On a servo's arm, a link needs something to pivot on. The servo swings the throwing head of a ball launcher from side to side, and the link takes its motion forward.

Heights are from the top face of the aluminium servo arm. The arm is 8 mm wide and 4 mm thick, with an M3 thread 12 mm from the servo's axis. The link is acetal, 6 mm thick, with a 5 mm eye; its underside runs at 6 mm, clear of the screw on the servo's axis. An M3 washer, 7 mm across, keeps it from lifting off. It must swing freely when everything is tight.

The arm swings up to 58° to one side. With the servo stalled there, the link pulls with 151 N. Dry hall, one per launcher, 300 a year.

I make it a shouldered sleeve, so that one M3 screw through it clamps sleeve and washer to the arm while the link stays free. It is turned and drilled from brass bar, which runs against acetal without oil.

The lower part is 7.5 mm across, just inside the arm's width, and 6 mm high to carry the link at its level. The journal above is 4.94 mm in the 5 mm eye, and 6.4 mm long. The washer seats on its end and leaves the 6 mm link 0.4 mm of play.

The 3.1 mm bore leaves a wall of 0.9 mm. The stalled link loads the journal with 151/(4.94 x 6) = 5 MPa. It also tips the sleeve with 151 N x 9 mm, which a clamping force of about 360 N holds on the 3.75 mm base radius. An M3 screw gives more than that.

CAD program (OpenSCAD, mm):

```openscad
// Crank pin. A shouldered sleeve that a screw clamps down on the servo's horn.

$fn = 96;

CAP_Z = 752;
HORN_TOP = 15;
CRANK_Z = CAP_Z + HORN_TOP;
LINK_Z = 773;
JOURNAL_D = 5;
JOURNAL_L = 6.4;
LINK_PIN_D = 7.5;
LINK_PIN_BORE = 3.1;
CHAMFER = 0.3;
eps = 0.01;

module boss(d, z0, z1) {
    translate([0, 0, z0])
        cylinder(d = d, h = z1 - z0);
}

// The shoulder and, above it, the journal with its chamfered top rim.
module link_journal(height) {
    journal = JOURNAL_D - 0.06;
    top = height + JOURNAL_L;

    boss(LINK_PIN_D, 0, height);
    boss(journal, height - eps, top - CHAMFER);
    translate([0, 0, top - CHAMFER])
        cylinder(d1 = journal, d2 = journal - 2 * CHAMFER, h = CHAMFER);
}

module pin() {
    height = LINK_Z - CRANK_Z;

    difference() {
        link_journal(height);
        boss(LINK_PIN_BORE, -eps, height + JOURNAL_L + eps);
    }
}

pin();
```
